This plate holds the outer ends of all roller axles on one side of a tracked robot, inside the loop of the rubber track. Take the front road roller's axle as datum, x rearward and z up. The 16 mm axles sit at x 0, 222, 444 and 666 on z 0, and a top roller at (289, 155). A front idler at z 116 slides from x −177 to −112. A 15 mm thick tensioner bar, with tabs 28 mm high, crosses at x −22 to −7, z 116. Its lock nut and bolt head, between x 9 and 92, need a spanner from outside. Two beam ends carry the plate, each with two M10 threads 40 mm apart, centred at (111, 73) and (555, 73). The track runs 65 mm below the axles. One axle end may carry 1.25 kN. The plate comes off for roller changes. Forty are needed a year.

Every interface lies in one plane, so a single laser-cut outline in 6 mm S355 can place them all without machining. Round holes of 16.3 mm take the axles, a slot of the same width guides the idler, and a rectangular opening holds the tensioner's tabs.

The spanner window is 90 mm long, enough for the bolt head over the idler's full travel. Its lower edge steps up toward the tail, which leaves 28 mm of metal over the nearest M10 hole.

The lower edge lies 26 mm under the axles, 39 mm clear of the track. The last axle is 111 mm behind its beam, so 1.25 kN bends the plate with 139 N·m. Over its height of almost 150 mm there that is about 6 MPa. The idler bends it more: at the front of its slot it lies 107 mm ahead of the point where the 60 mm high nose begins to widen, and 1.25 kN gives 134 N·m and about 37 MPa there. That is still little for S355. The thickness serves the side loads of turning instead, where both plates and the clamped axles work as a frame. A 280 × 70 mm slot in the middle removes 0.9 kg.

Before the plate comes off, that side of the robot must be lifted off the ground and propped, and the track slackened at the tensioner's bolt, since the tensioner's tabs push on the plate. The idler's axle is clamped to both plates, so its inner and outer nuts are loosened first; with the bolt backed off, the idler then slides back. Once the outer axle nuts are off, four M10 bolts in 11 mm holes release the plate.

CAD program (build123d, mm):

```python
"""Outer track plate, drawn in (x, z) with x rearward; the front road roller's axle is at (-339, 97)."""

from build123d import *

SIDES = (-1, 1)
CLEAR = {3: 3.4, 4: 4.5, 5: 5.5, 6: 6.6, 8: 9, 10: 11, 12: 13.5, 16: 17}
HULL_LOW = 190
BEAM = (80, 40, 4)
BEAMS_X = (-228, 216)
CAP_BOLTS = 40
BEAM_Z = HULL_LOW - BEAM[1] / 2
TRACK_T = 18
TRACK_LUG = 14
ROLLER_R = 65
ROLLER_Z, ROLLER_FIRST, ROLLER_PITCH = ROLLER_R + TRACK_T + TRACK_LUG, -339, 222
IDLER, IDLER_SLOT, PLATE_NOSE = (-496, 213), (-20, 45), -538
TOP_ROLLER = (-50, 252)
ROAD = [(ROLLER_FIRST + k * ROLLER_PITCH, ROLLER_Z) for k in range(4)]
PLATE_T = 6
PLATE_EDGE = 26
ANCHOR_X = -361
ANCHOR = (56, 15)
ANCHOR_TAB = 28
SPANNER_WINDOW = ((-330, 165, 6), (-286, 165, 6), (-276, 204, 6), (-240, 204, 6), (-240, 250, 6), (-330, 250, 6))


def outline(points):
    """A closed outline; a point's third number rounds that corner."""
    with BuildSketch() as sketch:
        Polygon(*[p[:2] for p in points], align=None)
        for p in points:
            if len(p) > 2 and p[2]:
                fillet(sketch.vertices().sort_by_distance((p[0], p[1], 0))[0], p[2])
    return sketch.sketch


def bores(points, d, plane=Plane.XY):
    """Circles to cut holes with."""
    with BuildSketch(plane) as sketch:
        with Locations(*[tuple(p[:2]) for p in points]):
            Circle(d / 2)
    return sketch.sketch


def track_plate_outline():
    (first, z), last, e = ROAD[0], ROAD[-1][0], PLATE_EDGE
    with BuildSketch() as sketch:
        add(outline([(first - e, z - e, e - 1), (last + e, z - e, e - 1), (last + e, z + e, 20), (last - 60, 212, 30), (TOP_ROLLER[0] + 30, TOP_ROLLER[1] + 28, 40), (TOP_ROLLER[0] - 30, TOP_ROLLER[1] + 28, 40),
                     (first - 10, IDLER[1] + 55, 30), (first - 70, IDLER[1] + 30, 40), (PLATE_NOSE, IDLER[1] + 30, 28), (PLATE_NOSE, IDLER[1] - 30, 28), (first - e, IDLER[1] - 30, 20)]))
        add(bores([*ROAD, TOP_ROLLER], 16.3), mode=Mode.SUBTRACT)
        with Locations((IDLER[0] + sum(IDLER_SLOT) / 2, IDLER[1])):
            SlotCenterToCenter(IDLER_SLOT[1] - IDLER_SLOT[0], 16.3, mode=Mode.SUBTRACT)
        with Locations((ANCHOR_X + ANCHOR[1] / 2, IDLER[1])):
            Rectangle(ANCHOR[1] + 0.3, ANCHOR_TAB + 0.3, mode=Mode.SUBTRACT)
        add(outline(SPANNER_WINDOW), mode=Mode.SUBTRACT)
        with Locations((-6, 170)):
            SlotOverall(280, 70, mode=Mode.SUBTRACT)
    return sketch.sketch


PLATE_BOLTS = [(x + s * CAP_BOLTS / 2, BEAM_Z) for x in BEAMS_X for s in SIDES]

with BuildPart() as plate:
    with BuildSketch():
        add(track_plate_outline())
        add(bores(PLATE_BOLTS, CLEAR[10]), mode=Mode.SUBTRACT)
    extrude(amount=PLATE_T)

result = plate.part
```
